- Housing over the cutter of a slope mower. It carries the engine and is raised and lowered with it.
- Datum: crankshaft axis, engine's mounting face z 0, y to the rear.
- Engine: 15.5 kg, spigot 66, three M10 on a 203 circle.
- Blades: 550 circle at z -71. Sides and rear must screen them to below that level; grass enters in front.
- Alternator at y 225, movable 19 forward and 25 back, with M8 clamp bolts at x ±76.
- M6 clinch nuts: (±80, 70), (±80, 160), (±108, 190), (±108, 260). Cable cleat: M4 at (101, 108) and (139, 108).
- Front flaps hang on an 8 mm rod at y -393, z -33. A rubber flap behind has M6 bolts at x ±90 and ±250, z -61.
- Four hanging lugs at x ±266, y -150 and 195.
- Frame walls 612 apart. Stones, wet grass. 300 a year.

At 300 a year a pressed deck would not repay its tool. This one is a single blank of 3 mm S235, laser-cut with every opening, then folded: nose and rear wall first, then the two skirts.

- Width: 566 outside and 560 inside, so the blades pass the skirts with 5 mm. To the frame walls 23 mm remain on each side.
- Depth: skirts and rear wall end at z -83, 12 mm below the blades.
- Rear corners: the folds alone leave a slit 7 mm wide between each skirt and the rear wall, over the full height, and stones could fly out. So a 3 mm strip, 25 wide and 80 long, is welded across each of the two corners on the inside, from the top plate down to z -83. Its top corners are clipped 5 mm to clear the bends, and welded shut.
- Front: a short nose, 25 long and bent down 36 degrees, stiffens the open edge. The skirts run on to ears for the flap rod.
- Alternator: a wide middle slot passes its shaft, and two 9 mm slots guide the clamp bolts' square necks. All allow its 44 mm of travel.
- Engine: the 66.4 hole centres the spigot, so the blades run true to the skirts.

The lugs are welded on top. Whether 3 mm stops every thrown stone is to be tested. Powder coat, with the fits masked.

The part in CadQuery (millimetres):

```python
"""Deck. One blank: two skirts with ears for the flap rod, the nose and the rear wall. Skirts and rear wall reach 12 below the blades. A strip welded inside each rear corner closes it.
Here z counts from the floor: the engine's mounting face, z 0 in the brief, is at z 196."""

import math
import cadquery as cq

SIDES = (1, -1)
Z = cq.Vector(0, 0, 1)
CLEAR = {3: 3.4, 4: 4.5, 5: 5.5, 6: 6.6, 8: 9, 10: 11}  # clearance holes, ISO 273
CLINCH_HOLE = 8.75
DECK_T, DECK_X, DECK_TOP, SKIRT_Z, DECK_REAR = 3, 283, 196, 113, 302
NOSE_Y, NOSE_L, NOSE_ANGLE = -393, 25, 36
CORNER_STRIP_W = 25  # covers the slit between skirt and rear wall
FLAP_ROD = (-393, 163)
FLAP_ROD_D = 8
STRIP_Z = 135
STRIP_BOLTS = (-250, -90, 90, 250)
ENGINE_PCD = 203
ENGINE_SPIGOT = 66
ALTERNATOR_Y = 225
ALTERNATOR_EAR = 76
SLIDE_IN = 19
SLIDE_OUT = 25
PAN_BOLTS = [(80, 70), (80, 160)]
HOOD_BOLT = (108, 35)
CLEAT_AT = (120, 108)
CLEAT_EARS = 19


def polar(r, angle):
    return r * math.cos(math.radians(angle)), r * math.sin(math.radians(angle))


def plate(workplane, corners, length):
    """An extruded polygon; a corner (u, v, radius) is rounded."""
    body = workplane.polyline([c[:2] for c in corners]).close().extrude(length)
    for u, v, radius in (c for c in corners if len(c) > 2):
        middle = workplane.plane.toWorldCoords((u, v, length / 2)).toTuple()
        body = body.edges(cq.selectors.NearestToPointSelector(middle)).fillet(radius)
    return body


def beside(points, gap):
    """The line that runs gap to the left of the given one."""
    points = [cq.Vector(*p) for p in points]
    normals = [Z.cross(q - p).normalized() for p, q in zip(points, points[1:])]
    moved = []
    for p, a, b in zip(points, [normals[0], *normals], [*normals, normals[-1]]):
        moved.append((p + (a + b) * (gap / (1 + a.dot(b)))).toTuple()[:2])
    return moved


def folded(points, t):
    """The section of a sheet bent to the left, lying left of the line through points; the inside radius is t."""
    right, left = list(points), beside(points, t)
    for k in range(1, len(points) - 1):
        right[k], left[k] = (*right[k], 2 * t), (*left[k], t)
    return [*right, *reversed(left)]


def mirrored(spots):
    return [(s * u, v) for s in SIDES for u, v in spots]


CLEAT_SCREWS = [(CLEAT_AT[0] + s * CLEAT_EARS, CLEAT_AT[1]) for s in SIDES]
ENGINE_BOLTS = [polar(ENGINE_PCD / 2, 90 + 120 * k) for k in range(3)]
HOOD_BOLTS = mirrored([(HOOD_BOLT[0], ALTERNATOR_Y + k * HOOD_BOLT[1]) for k in SIDES])

inner, front, rear = DECK_X - 2 * DECK_T - 1, NOSE_Y + 7, DECK_REAR - 2 * DECK_T - 3
tip = (NOSE_Y - polar(NOSE_L, NOSE_ANGLE)[0], DECK_TOP - polar(NOSE_L, NOSE_ANGLE)[1])
knee = DECK_TOP - 2 * DECK_T - 2
side, back = DECK_X - DECK_T + 1, DECK_REAR - DECK_T + 1  # the corner strips are drawn 1 into the sheet, as welded
near = CORNER_STRIP_W / math.sqrt(2) + 2
far = near + DECK_T * math.sqrt(2)

lengthwise = folded([(DECK_REAR, SKIRT_Z), (DECK_REAR, DECK_TOP), (NOSE_Y, DECK_TOP), tip], DECK_T)
crosswise = folded([(DECK_X, knee), (DECK_X, DECK_TOP), (-DECK_X, DECK_TOP), (-DECK_X, knee)], DECK_T)
deck = plate(cq.Workplane("YZ", origin=(-inner, 0, 0)), lengthwise, 2 * inner)
deck = deck.union(plate(cq.Workplane("XZ", origin=(0, rear, 0)), crosswise, rear - front))

skirt = [
    (rear, knee),
    (NOSE_Y - 6, knee),
    (FLAP_ROD[0] - 18, knee - 9, 6),
    (FLAP_ROD[0] - 18, FLAP_ROD[1] - 16, 14),
    (FLAP_ROD[0] + 25, FLAP_ROD[1] - 16, 20),
    (FLAP_ROD[0] + 70, SKIRT_Z, 20),
    (rear, SKIRT_Z, 8),
]
for x in (DECK_X - DECK_T, -DECK_X):
    deck = deck.union(plate(cq.Workplane("YZ", origin=(x, 0, 0)), skirt, DECK_T))

for s in SIDES:  # a strip across each rear corner, with its welds
    strip = [(s * side, back - near), (s * side, back - far), (s * (side - far), back), (s * (side - near), back)]
    deck = deck.union(plate(cq.Workplane("XY", origin=(0, 0, SKIRT_Z)), strip, DECK_TOP - DECK_T + 1 - SKIRT_Z))

rod_holes = cq.Workplane("YZ").pushPoints([FLAP_ROD]).circle((FLAP_ROD_D + 0.4) / 2).extrude(DECK_X, both=True)
strip_holes = (
    cq.Workplane("XZ", origin=(0, DECK_REAR, 0))
    .pushPoints([(x, STRIP_Z) for x in STRIP_BOLTS])
    .circle(CLEAR[6] / 2)
    .extrude(DECK_T)
)
slide_y = ALTERNATOR_Y + (SLIDE_OUT - SLIDE_IN) / 2
top_holes = (
    cq.Workplane("XY", origin=(0, 0, DECK_TOP))
    .circle(ENGINE_SPIGOT / 2 + 0.2)
    .pushPoints(ENGINE_BOLTS)
    .circle(CLEAR[10] / 2)
    .pushPoints(mirrored(PAN_BOLTS) + HOOD_BOLTS)
    .circle(CLINCH_HOLE / 2)
    .pushPoints(CLEAT_SCREWS)
    .circle(CLEAR[4] / 2)
    .pushPoints([(0, slide_y)])
    .slot2D(SLIDE_IN + SLIDE_OUT + 24, 24, 90)
    .pushPoints(mirrored([(ALTERNATOR_EAR, slide_y)]))
    .slot2D(SLIDE_IN + SLIDE_OUT + 5 + CLEAR[8], CLEAR[8], 90)  # for the square necks of the clamp bolts
    .extrude(-DECK_T)
)
deck = deck.cut(rod_holes).cut(strip_holes).cut(top_holes)

result = deck
```
